- Closes the open rear of a robot's elbow casting and gives access to a motor and wiring. 300 a year.
- Datum: the elbow's cross axis, x to the rear, z up.
- Casting rim at x 57: a rounded square 104 mm wide, centred at z 15, with an 86 mm wide belly below it down to z -66. The outside should run on from this skin.
- Four M3 threads in that face, at y ±44.5, z -6 and y ±33, z 51.
- A 1.5 mm foam gasket lies on the rim and works at 1 mm.
- Inside: a 34 mm motor end at y 11, z -36 reaches x 68; wires loop back to x 80.
- The elbow swings inside the upper arm's fork. Anything more than 115 mm from the cross axis would strike it.
- Carries no load but the gasket's push and knocks. Dust and splashes must stay out.

A double-curved skin with an exact rim and four screw recesses suits injection moulding in PC-ABS, coloured through.

The wall is 2.5 mm. The tail slopes and ends just under 100 mm from the cross axis, inside the 115 mm swing, yet clears the motor and the wire loop by several millimetres. Its side edges are bevelled by 5. All sides narrow to the rear with 1.3 degrees of draft, so the part leaves a plain two-part mould.

Plastic creeps under a screw. Each hole therefore takes a pressed-in steel limiter, 2.5 long under its flange, which stands on the casting. The screw clamps steel, and the cover's rim stops 1 mm off the casting, where the gasket wants it.

The recesses are 6.8 mm wide at the floor, for M3 heads, with 2 mm walls. Inside corners of the shell have R1.25. The recesses have no fillet, because more plastic there would sink the outer skin.

The part in CadQuery (millimetres):

```python
"""Elbow cover."""

import math
import cadquery as cq

J4_ABOVE_J3 = 15
DRAFT = math.tan(math.radians(1.3))  # of the sides and screw recesses, toward the rear; of the side outline, from the middle plane
COVER_WALL = 2.5
RECESS_WALL = 2  # of a cover, round each screw
COVER_BLENDS = {"tail": COVER_WALL / 2}  # in the inside corners of the deep covers
GASKET_GAP = 1
LIMITERS = {3: (3.3, 4.5, 2.5, 6.2)}
LIMITER_TIGHT = 0.04
ROOT_SECTION = (52, 51.5, 27, 300, 300)
BELLY_SECTION = (43, 40, 20, 400, 250)
BELLY_Z = -26
ELBOW_SEAM = 57
ELBOW_PROFILE = [(-120, 66, 5), (-120, -70, 5), (62, -70, 5), (94, -12, 5), 220, (41, 29, 40)]
TAIL_BEVEL = 5
TAIL_SCREWS = [(s * y, z) for s in (1, -1) for y, z in ((44.5, -6), (33, 51))]  # y, z
HEAD = {3: (5.5, 2.5)}  # ISO 4762: head, key


def meeting(a, p, b, q):
    """The point that lies p from a and q from b, left of the way from a to b."""
    span, way = (b - a).Length, (b - a).normalized()
    along = (p * p - q * q + span * span) / (2 * span)
    return a + way * along + cq.Vector(-way.y, way.x) * math.sqrt(p * p - along * along)


def chain(plane, circles, inset=0.0):
    """The closed outline round a chain of circles, set in by inset."""
    ring = []
    for k, item in enumerate(circles):
        if isinstance(item, tuple):
            ring.append((cq.Vector(*item[:2]), item[2] - inset))
        else:
            a, b = circles[k - 1], circles[(k + 1) % len(circles)]
            centre = meeting(cq.Vector(*a[:2]), item - a[2], cq.Vector(*b[:2]), item - b[2])
            ring.append((centre, item - inset))
    heads = [
        math.atan2((b - a).y, (b - a).x) + math.asin(round((p - q) / (b - a).Length, 12))
        for (a, p), (b, q) in zip(ring, ring[1:] + ring[:1])
    ]

    def touch(k, head):
        centre, r = ring[k]
        return centre.x + r * math.sin(head), centre.y - r * math.cos(head)

    outline = plane.moveTo(*touch(0, heads[-1]))
    for k in range(len(ring)):
        turn = (heads[k] - heads[k - 1]) % (2 * math.pi)
        start, end = touch(k, heads[k]), touch((k + 1) % len(ring), heads[k])
        outline = outline.threePointArc(touch(k, heads[k - 1] + turn / 2), start)
        if math.dist(start, end) > 0.001:
            outline = outline.lineTo(*end)
    return outline.wire().val()


def section(x, w, h, corner, flank, top, inset=0.0, z=0.0):
    """A rounded square with crowned sides, across the forearm's axis at x."""
    w, h, corner, flank, top = (v - inset for v in (w, h, corner, flank, top))
    a, b = cq.Vector(w - flank, 0), cq.Vector(0, h - top)
    centre = meeting(a, flank - corner, b, top - corner)
    out, up = (centre - a).normalized(), (centre - b).normalized()
    quarter = [(p.x, p.y) for p in (centre + d * corner for d in (out, (out + up).normalized(), up))]
    half = [*quarter, (0, h), *((-u, v) for u, v in quarter[::-1]), (-w, 0)]
    points = [(s * u, s * v) for s in (1, -1) for u, v in half]
    outline = cq.Workplane("YZ", origin=(x, 0, z)).moveTo(*points[0])
    for k in range(0, 16, 2):
        outline = outline.threePointArc(points[k + 1], points[(k + 2) % 16])
    return outline.wire().val()


def elbow_tube(x0, x1, belly_from, inset=0.0, taper=0.0):
    """The elbow's rounded square and its belly, narrowing behind the seam by taper."""
    def loft_of(size, z, start):
        rings = [section(x, *size, inset + (x - ELBOW_SEAM) * taper, z) for x in (start, x1)]
        return cq.Workplane(obj=cq.Solid.makeLoft(rings, True))

    return loft_of(ROOT_SECTION, J4_ABOVE_J3, x0).union(loft_of(BELLY_SECTION, BELLY_Z, belly_from))


def tail_skin(inset=0.0):
    tube = elbow_tube(ELBOW_SEAM - 3, 110, ELBOW_SEAM - 2, inset, DRAFT)
    edge = ROOT_SECTION[0] - TAIL_BEVEL - inset / 2
    rows = [
        chain(cq.Workplane("XZ", origin=(min(0, edge - abs(y)), y, 0)), ELBOW_PROFILE, inset + abs(y) * DRAFT)
        for y in (-60, -edge, 0, edge, 60)
    ]
    return tube.intersect(cq.Workplane(obj=cq.Solid.makeLoft(rows, True)))


def beyond(x):
    return cq.Workplane("YZ", origin=(x, 0, 0)).rect(1200, 1200).extrude(200)


def sharp_edges(body, least):
    """The outside edges at which a body's skin turns by more than least degrees."""
    skin = [(face, face.Edges()) for face in body.Faces()]
    sharp = []
    for edge in body.Edges():
        faces = [face for face, edges in skin if any(edge.isSame(e) for e in edges)]
        if len(faces) == 2:
            middle = edge.positionAt(0.5)
            a, b = (face.normalAt(middle) for face in faces)
            # a step along one normal and back along the other leaves the body only at an outside edge
            if a.getAngle(b) > math.radians(least) and not body.isInside(middle + (a - b) * 0.1):
                sharp.append(edge)
    return sharp


def blended(room, parting, radius):
    """A cover's room with its edges rounded, which leaves a fillet in each inside corner of the cover."""
    mouth = parting - 1.5
    body = room.intersect(beyond(mouth)).solids().val()
    edges = [edge for edge in sharp_edges(body, 20) if edge.Center().x > mouth + 0.001]
    return cq.Workplane(obj=body.fillet(radius, edges))


def recess(yz, r, z0):
    """A round recess from z0 behind the seam, which widens toward the rear."""
    return cq.Solid.makeCone(
        r + z0 * DRAFT, r + 50 * DRAFT, 50 - z0, cq.Vector(ELBOW_SEAM + z0, *yz), cq.Vector(1, 0, 0)
    )


parting = ELBOW_SEAM + GASKET_GAP
outer = tail_skin()
room = blended(tail_skin(COVER_WALL), parting, COVER_BLENDS["tail"])  # not at the screw recesses, where more plastic would sink the skin

r = HEAD[3][0] / 2 + 0.6
_, sleeve, length, _ = LIMITERS[3]
for yz in TAIL_SCREWS:
    outer = outer.cut(cq.Workplane(obj=recess(yz, r, length)))
    room = room.cut(cq.Workplane(obj=recess(yz, r + RECESS_WALL, -2)))

sleeves = (
    cq.Workplane("YZ", origin=(ELBOW_SEAM - 1, 0, 0))
    .pushPoints(TAIL_SCREWS)
    .circle((sleeve - LIMITER_TIGHT) / 2)
    .extrude(7)
)

result = outer.cut(sleeves).intersect(beyond(parting)).cut(room)
```
